On the short side of a robot's pedestal, the top plate juts out past the column and needs support from below. Take the corner between the column's face and the plate's underside as datum: the plate is 14.5 mm thick, 170 wide and reaches 125 mm out, the column's face is 120 wide and runs 329 mm down with a weld seam on its centre line, and a pair of M10 screws enters the plate from below, 70 mm out and 72 mm to each side of that line. When the robot's carriage is at the far end, 1.45 m beyond the column's other side, these screws can pull the plate up with at most 1 kN together; 150 pieces a year are needed, welded in place.

Left alone, the plate would bend under 1 kN x 70 mm = 70 N m. That is only 12 MPa, so strength doesn't ask for this piece. It is a stiffener, and it wants depth.

I use 20 mm S235, cut by laser and welded on the centre line over the column's seam. It runs 75 mm under the plate, just past the screws, and 228.5 mm down the column. The outer edge slopes between them, since the moment fades toward the tip.

The ends are blunt, 10.5 mm high at the tip and 7 mm wide at the bottom, so that the weld has metal to bite on. At 20 mm thick it leaves the screws at ±72 mm open to a key.

CAD program (OpenSCAD, mm):

```openscad
// Heel gusset.
//
// The corner between the column's face and the plate's underside lies at x = 265, z = 348.5, and the column's centre line on y = 0.
// The plate juts out toward -x, and z points up.

$fn = 96;

PEDESTAL_X = 440;
COLUMN_L = 350;
TOP_Z = [348.5, 363];
GUSSET_T = 20;
HEEL_EDGE = [[190, TOP_Z[0]], [190, 338], [258, 120]];

root = PEDESTAL_X - COLUMN_L / 2;

rotate([90, 0, 0])
    linear_extrude(height = GUSSET_T, center = true)
        polygon(concat(HEEL_EDGE, [[root, HEEL_EDGE[2][1]], [root, TOP_Z[0]]]));
```
